Design the white front skin of a serving robot's column, 3,000 a year, wiped daily. Coordinates are (forward of the axles, above the floor), in mm.

- **Rear casing:** they meet on a seam at 184 forward, upright from 412 to 845, then along a cubic curve with poles (184, 845), (184, 975), (130, 1088), (−28, 1089). Width 184. Its 3.5 mm screws arrive 68 either side of the middle at heights 572 and 819, and reach 10.5 mm past the seam.
- **Below:** the base shell ends at 412.
- **Above:** a cap takes over at (110, 1045), square to the seam.
- **Uprights:** front faces at 188, 37 either side; 4.2 mm screws reach 13 mm out of them at 470 and 760.
- **Camera:** stereo depth camera, 60 × 18 mm, its face centred at (188, 902) and looking 35° down, behind a flat pane 72 × 26 × 2 at 895.
- **Head's stalk:** 120 × 68 with 16 mm corners, leaving (151, 984) forward and 43° upward, widening 1.5° a side; sealed by 3 mm foam.

The cover carries little more than itself, so ABS with a 3 mm wall is enough. It is moulded with the pull straight forward.

Its front bulges 24 mm from the seam over the straight part, which leaves room over the uprights, and flattens to about 10 mm where the cap takes over.

Four 8.5 mm bosses stand on the uprights, cored 3.3 mm wide and 14.5 mm deep for the 13 mm of screw. Four more, 7 mm across at the seam, take the rear casing's screws. All screws come from behind, so none shows at the front.

The pane gets a flat seat of 72.4 × 26.4 mm, with a 62 × 18 mm opening behind it. That leaves a ledge of about 5 mm at the ends and 4 mm above and below to bond to.

The pane stands upright while the skin leans back, so the lower lip of a straight pocket would jut out 5 mm in front of it. That lip would cut off the camera's view 13° below its axis, and even a narrow stereo camera sees 20° below. So the pocket flares by 55° from the pane's face to the skin, below and at the sides, with 3 mm of wall kept behind it. Its lower edge meets the skin at a height of 873, and a view 20° below the axis passes there at 875. A camera that sees further down than 20° also needs the opening and the pane to reach lower.

The window for the stalk follows its outline at a distance of 2 mm, so a 3 mm foam strip is squeezed by a third and closes the gap.

CAD program (build123d, mm):

```python
"""Front cover."""

import math
from build123d import *

X, Y, Z = Vector(1, 0, 0), Vector(0, 1, 0), Vector(0, 0, 1)
SIDES = (-1, 1)
WALL = 3
DRAFT = 1
BOSS_DRAFT = 0.6
SEAM = 0.3
FLARE_Z = 412
COLUMN_Y = 184
BEND = [(COLUMN_Y, 845), (COLUMN_Y, 975), (130, 1088), (-28, 1089)]
BEND_RATE = 3 * (BEND[1][1] - BEND[0][1])
COLUMN_ROWS = [(-2, 92, 24, 1.85, 34, 2.5), (0.05, 92, 24, 1.85, 34, 2.5), (0.3, 92, 17, 2.1, 33, 2.5), (0.55, 91, 10.5, 2.8, 29, 2.6),
               (0.75, 90, 9, 3.6, 20, 2.8), (1, 90, 8.5, 4, 13, 3)]
CAP_T0 = 0.62
TUBE_X = 37
TUBE_Y = 175.5
TUBE_H = 25
TUBE_FRONT = TUBE_Y + TUBE_H / 2
COVER_SCREW_ZS = (470, 760)
BROW_Z = 895
BROW_Y = 201.5
BROW_FLARE = 55  # the camera looks 35 degrees down, and sees 20 below its axis
TRAY_ZS = (583, 830)
CLAMSHELL_X, CLAMSHELL_ZS = 68, (320, *(z - 11 for z in TRAY_ZS))
SEAL_GAP = 2
HEAD_AT = (0, 175, 1040)
HEAD_TILT = 47
HEAD = Location(HEAD_AT, (-HEAD_TILT, 0, 0)) * Rot(0, 0, 180)
HEAD_PROFILE = [(0, -7), (0.5, -11), (2.5, -15), (6, -18.5), (11, -21.3), (17, -23.2), (24, -24.4), (32, -25)]
STALK_Y, STALK_SIZE, STALK_R, STALK_Z, STALK_DRAFT = -25, (120, 68), 16, -56, 1.5


def bezier(poles, t):
    weights = ((1 - t) ** 3, 3 * t * (1 - t) ** 2, 3 * t * t * (1 - t), t ** 3)
    return tuple(sum(w * p[k] for w, p in zip(weights, poles)) for k in (0, 1))


def quarter(a, b, n, lean=0):
    """Poles of a quarter oval from (a, 0) to (0, b). n: 2 an ellipse, 4 nearly square. lean: draft at its widest point."""
    k = (8 * 2 ** (-1 / n) - 4) / 3
    return (a, 0), (a - math.tan(math.radians(lean)) * k * abs(b), k * b), (k * a, b), (0, b)


def arch(a, b, n, lean=0):
    """Half an oval from (a, 0) over (0, b) to (-a, 0)."""
    poles = quarter(a, b, n, lean)
    right = [bezier(poles, i / 8) for i in range(9)]
    dx, dy = (3 * (poles[1][k] - poles[0][k]) / 8 for k in (0, 1))
    return Edge.make_spline(right + [(-x, y) for x, y in right[-2::-1]], [(dx, dy), (dx, -dy)], parameters=list(range(17)), scale=False)


def half_oval(plane, a, b, n):
    return plane * Wire([arch(a, b, n, DRAFT), Edge.make_line((-a, 0), (a, 0))])


def row_at(rows, u):
    """The sizes between two rows, on a curve that never overshoots them."""
    rates = [[(q - p) / (b[0] - a[0]) for p, q in zip(a, b)] for a, b in zip(rows, rows[1:])]
    slopes = [rates[0], *([2 * p * q / (p + q) if p * q > 0 else 0 for p, q in zip(a, b)] for a, b in zip(rates, rates[1:])), rates[-1]]
    k = min(max(sum(row[0] <= u for row in rows) - 1, 0), len(rows) - 2)
    h = rows[k + 1][0] - rows[k][0]
    t = (u - rows[k][0]) / h
    return [bezier([(a, 0), (a + h * p / 3, 0), (b - h * q / 3, 0), (b, 0)], t)[0] for a, b, p, q in zip(rows[k], rows[k + 1], slopes[k], slopes[k + 1])][1:]


def steps(start, end, count):
    return [start + (end - start) * k / count for k in range(count + 1)]


def peg(point, way, d, length, draft=BOSS_DRAFT):
    """A boss or a core pin: d across at its tip, and wider along way."""
    if not draft:
        return Solid.make_cylinder(d / 2, length, Plane(point, z_dir=way))
    return Solid.make_cone(d / 2, d / 2 + length * math.tan(math.radians(draft)), length, Plane(point, z_dir=way))


def pilot(point, way, d, length):
    """A cored hole, d across at its mouth."""
    return peg(point, way, d, length, -BOSS_DRAFT)


def pad(plane, width, height, radius, length, draft=DRAFT):
    """A rounded block that starts on the plane and widens along length."""
    ends = []
    for rise in (0, length):
        grow = abs(rise) * math.tan(math.radians(draft))
        with BuildSketch(plane.offset(rise)) as end:
            if radius:
                RectangleRounded(width + 2 * grow, height + 2 * grow, radius + grow)
            else:
                Rectangle(width + 2 * grow, height + 2 * grow)
        ends.append(end.sketch.face().outer_wire())
    return Solid.make_loft(ends, ruled=True)


def level(x, y, z):
    return Plane((x, y, z), x_dir=X, z_dir=Z)


def upright(x, y, z):
    """An upright plane that faces rearward; its normal points to -Y."""
    return Plane((x, y, z), x_dir=X, z_dir=-Y)


def column_plane(t):
    """Square to the column's seam: Y points out through the white front, Z along the column."""
    if t <= 0:
        return level(0, COLUMN_Y, BEND[0][1] + t * BEND_RATE)
    here, ahead = Vector(0, *bezier(BEND, t)), Vector(0, *bezier(BEND, t + 1e-4))
    return Plane(here, x_dir=X, z_dir=ahead - here)


def column_t(z):
    return (z - BEND[0][1]) / BEND_RATE


def column_section(t, side, wall, half=None, share=1):
    a, front, n_front, rear, n_rear = row_at(COLUMN_ROWS, t)
    depth, n = (front, n_front) if side > 0 else (rear, n_rear)
    plane, past = column_plane(t), 2 if wall else 1
    plane = plane.shift_origin(plane.origin - plane.y_dir * side * past)
    return half_oval(plane, half or a - wall, side * ((depth - wall) * share + past), n)


def column_body(side, t0, t1, wall=0):
    """The white (1) or black (-1) half of the column from t0 to t1; with wall, its room. Both reach past the seam."""
    past = 0.003 * bool(wall)
    return Solid.make_loft([column_section(t, side, wall) for t in steps(t0 - past, t1 + past, round((t1 - t0) * 24))])


def beyond_seam(side):
    """All that the white (1) or the black (-1) casing leaves to the other."""
    with BuildPart() as room:
        with BuildSketch(Plane.YZ):
            with BuildLine():
                poles = [(y + side * SEAM / 2, z + side * SEAM / 2) for y, z in BEND]
                Bezier(poles)
                low, far = (poles[0][0], 200), (-60, poles[-1][1])
                Polyline(poles[-1], far, *([(-60, 200)] if side > 0 else [(-60, 1200), (300, 1200), (300, 200)]), low, poles[0])
            make_face()
        extrude(amount=120, both=True)
    return room.part


COVER_SPAN = (column_t(FLARE_Z + SEAM), CAP_T0)


def stalk(wall):
    """The head's stalk, in the head's frame; with wall, its room."""
    return pad(level(0, STALK_Y, STALK_Z + wall), *(size - 2 * wall for size in STALK_SIZE), STALK_R - wall, HEAD_PROFILE[-1][1] - STALK_Z + 1, STALK_DRAFT)


tube_bosses = [(s * TUBE_X, TUBE_FRONT, z) for z in COVER_SCREW_ZS for s in SIDES]
shell_bosses = [(s * CLAMSHELL_X, COLUMN_Y, z) for z in CLAMSHELL_ZS[1:] for s in SIDES]
brow = upright(0, BROW_Y, BROW_Z)
# The pocket's flare, from the pane's face to the skin; with wall, the block that backs it
flare = lambda wall: pad(upright(0, BROW_Y - 0.5 - wall / math.sin(math.radians(BROW_FLARE)), BROW_Z - 1), 72.4, 24.4, 6.2, -20, BROW_FLARE)
with BuildPart() as room:
    add(column_body(1, *COVER_SPAN, WALL))
    add([peg(p, Y, 8.5, 30) for p in tube_bosses] + [peg(p, Y, 7, 30) for p in shell_bosses], mode=Mode.SUBTRACT)
    add([pad(brow.offset(5), 78, 31, 8.5, -20), flare(WALL)], mode=Mode.SUBTRACT)
with BuildPart() as cover:
    add(column_body(1, *COVER_SPAN))
    add([pad(brow.offset(2.5), 72.4, 26.4, 6.2, -20), flare(0)], mode=Mode.SUBTRACT)
    add(room.part, mode=Mode.SUBTRACT)
    add(beyond_seam(1), mode=Mode.SUBTRACT)
    add(pad(brow.offset(6), 62, 18, 3, -6), mode=Mode.SUBTRACT)  # depth camera
    add(HEAD * stalk(-SEAL_GAP), mode=Mode.SUBTRACT)
    add([pilot(p, Y, 3.3, 14.5) for p in tube_bosses] + [pilot(p, Y, 2.8, 11.8) for p in shell_bosses], mode=Mode.SUBTRACT)

result = cover.part
```
